Design the worm that drives the knuckle wheel of a small finger actuator, 3,000 a year. Positions run along its axis from the point under the wheel's axis, plus toward the closed nose of the head.

- Wheel: 20 teeth, 8.03 mm pitch diameter, 3.2 mm wide, 20° pressure angle, right-hand, axis 6.2 mm away at right angles.
- Room round the thread: 5.7 mm bore, from -3.9 to 2.6.
- Bush: 2 mm bore, from 2.8 to 4.8, with a flat hard pad at 4.8.
- Radial ball bearing: 4 mm bore, inner ring 5.2 mm outside, from -6.1 to -4.1. It takes no thrust.
- Thrust ball bearing: 3 mm bore, from -9.75 to -6.25.
- Carrier that drives it: socket of 3.03 mm with flats 2.25 mm apart, from -11.6 to -10.0.

Thrust reaches 199 N either way and torque 160 mN m. End play is to be 0.03 mm. Everything runs in grease.

The wheel fixes the thread: one start, 4.36 mm pitch diameter and 1.262 mm lead. It slides under high pressure, so the worm is 16MnCr5, case-hardened. All but the tail's flats can be cut on a lathe, so it is turned from bar; journals, tail and dome are ground in one holding, which keeps them in line.

The thread is 4.6 mm long and 5.16 mm across. From a 4.6 mm collar to the tail the diameters step down, so both bearings go on from that end. The collar stops the inner ring, and the step from 4 mm to 2.98 mm rests on the thrust bearing's washer. The tail has flats 2.2 mm apart over 1.5 mm.

The nose is 1.97 mm across and ends at 4.77, which gives the 0.03 mm end play. It is domed to a 15 mm radius, so it touches the pad at its centre, where rubbing has the least lever. At 199 N the contact is 0.27 mm in radius and peaks at about 1,300 MPa, which is why both sides must be hard.

The model, in FreeCAD:

```python
"""Worm."""

import FreeCAD as App
import Part
from FreeCAD import Vector
from math import asin, cos, degrees, pi, radians, tan

END_PLAY = 0.05
FLOAT = 0.2  # along a shaft where nothing is to bear, for the tolerances of the stack
SEAT_PLAY = 0.02  # in each close seat that is glued
EDGE = 0.1
LEAD_IN, THIN_LEAD_IN = 0.3, 0.2  # the second where the wall leaves no more
WORM_BEARING = (4, 8, 2, 5.2, 6.8)  # MR84, slides in its seat and takes no thrust: 85 N at peak torque, static rating 140 N
WORM_PRESS = 0.002
JOURNAL_D = WORM_BEARING[0] + WORM_PRESS
THRUST_BORE = 3
THRUST_GAP = 0.15  # to the radial bearing
PIVOT_R, WORM_END_PLAY = 15, 0.03  # the worm's domed nose presses with 1,300 MPa at peak torque
NOSE_BORE = 2
NOSE_SEAT_L = 2
BUSH_PLAY = 0.03
NOSE_D = NOSE_BORE - BUSH_PLAY
HEAD_BACK = 8.1
WORM_SEAT_END = -3.9
NOSE_SEAT_END = 4.8
PRESSURE_ANGLE = 20
WORM_MODULE = 0.4
WORM_PITCH_D = 4.36
LEAD_ANGLE = degrees(asin(WORM_MODULE / WORM_PITCH_D))
WORM_LEAD = pi * WORM_MODULE / cos(radians(LEAD_ANGLE))
WORM_TIP_D, WORM_ROOT_D = WORM_PITCH_D + 2 * WORM_MODULE, WORM_PITCH_D - 2.5 * WORM_MODULE
WORM_ROOT_W = WORM_LEAD / 2 - 2.5 * WORM_MODULE * tan(radians(PRESSURE_ANGLE))
WORM_L = 4.6
WORM_NECK_D = 3.2
WORM_COLLAR_D, WORM_COLLAR_L = 4.6, 0.4
NOSE_COLLAR_D = 2.8
TAIL_D, TAIL_FLATS, TAIL_L = THRUST_BORE - SEAT_PLAY, 2.2, 1.5
FLANGE_L = 2
RING_L = 7.3
MOTOR_PILOT_L = 0.7
PLANET_W = 1.7
PIN_L = PLANET_W + END_PLAY
CARRIER_T = 1
CARRIER_HUB_L = 0.6
CARRIER_PLAY = 0.15  # beyond the tips of each carrier's pins
WASHER_T = 0.3
NOSE_BUSH_X = NOSE_SEAT_END - NOSE_SEAT_L
NOSE_COLLAR_X = NOSE_BUSH_X - FLOAT
WORM_COLLAR_X = WORM_SEAT_END - FLOAT
WORM_BEARING_X = WORM_COLLAR_X - WORM_BEARING[2]
WORM_SHOULDER_X = WORM_BEARING_X - THRUST_GAP
WORM_NOSE_X = NOSE_SEAT_END - WORM_END_PLAY
RING_X = -HEAD_BACK - FLANGE_L
MOTOR_X = RING_X - RING_L
WASHER_X = MOTOR_X + MOTOR_PILOT_L
CARRIER_1_X = WASHER_X + WASHER_T + CARRIER_PLAY + PIN_L
CARRIER_2_X = CARRIER_1_X + CARRIER_T + CARRIER_PLAY + PIN_L
WORM_TAIL_X = CARRIER_2_X + CARRIER_T + CARRIER_HUB_L - TAIL_L


def stepped(start, *steps):
    """Half section of a stepped round: from start, each (diameter, end) runs on to its end."""
    corners, z = [Vector(0, 0, start)], start
    for d, end in steps:
        corners += [Vector(d / 2, 0, z), Vector(d / 2, 0, end)]
        z = end
    corners += [Vector(0, 0, z), corners[0]]
    return Part.Face(Part.makePolygon(corners))


def rims(piece, *places):
    """The round edges about z at each (diameter, z)."""
    return [e for e in piece.Edges if isinstance(e.Curve, Part.Circle) for d, z in places
            if abs(e.Curve.Radius - d / 2) < 1e-4 and (e.Curve.Center - Vector(0, 0, z)).Length < 1e-4]


root_r, top_r = WORM_ROOT_D / 2, WORM_TIP_D / 2 + EDGE
top_w = WORM_ROOT_W + 2 * (top_r - root_r) * tan(radians(PRESSURE_ANGLE))
turn = Part.makeHelix(WORM_LEAD, WORM_LEAD, WORM_PITCH_D / 2)
profile = Part.makePolygon([
    Vector(root_r, 0, -WORM_ROOT_W / 2),
    Vector(top_r, 0, -top_w / 2),
    Vector(top_r, 0, top_w / 2),
    Vector(root_r, 0, WORM_ROOT_W / 2),
    Vector(root_r, 0, -WORM_ROOT_W / 2),
])
groove = Part.Wire(turn).makePipeShell([profile], True, True)

section = stepped(WORM_TAIL_X, (TAIL_D, WORM_SHOULDER_X), (JOURNAL_D, WORM_COLLAR_X), (WORM_COLLAR_D, WORM_COLLAR_X + WORM_COLLAR_L),
                  (WORM_NECK_D, -WORM_L / 2), (WORM_TIP_D, WORM_L / 2), (NOSE_COLLAR_D, NOSE_COLLAR_X), (NOSE_D, WORM_NOSE_X))
worm = section.revolve(Vector(0, 0, 0), Vector(0, 0, 1), 360)
worm = worm.makeChamfer(THIN_LEAD_IN, rims(worm, (TAIL_D, WORM_TAIL_X), (NOSE_D, WORM_NOSE_X)))
worm = worm.makeChamfer(EDGE, rims(worm, (JOURNAL_D, WORM_SHOULDER_X)))
worm = worm.makeChamfer(LEAD_IN, rims(worm, (WORM_TIP_D, WORM_L / 2)))
worm = worm.common(Part.makeSphere(PIVOT_R, Vector(0, 0, WORM_NOSE_X - PIVOT_R), Vector(0, -1, 0)))
worm = worm.cut([groove.translated(Vector(0, 0, (k + 0.5) * WORM_LEAD)) for k in range(-3, 2)])
worm = worm.cut([Part.makeBox(2 * TAIL_D, TAIL_D, TAIL_L, Vector(-TAIL_D, y, WORM_TAIL_X))
                 for y in (TAIL_FLATS / 2, -TAIL_FLATS / 2 - TAIL_D)])

result = worm
Part.show(result)
```
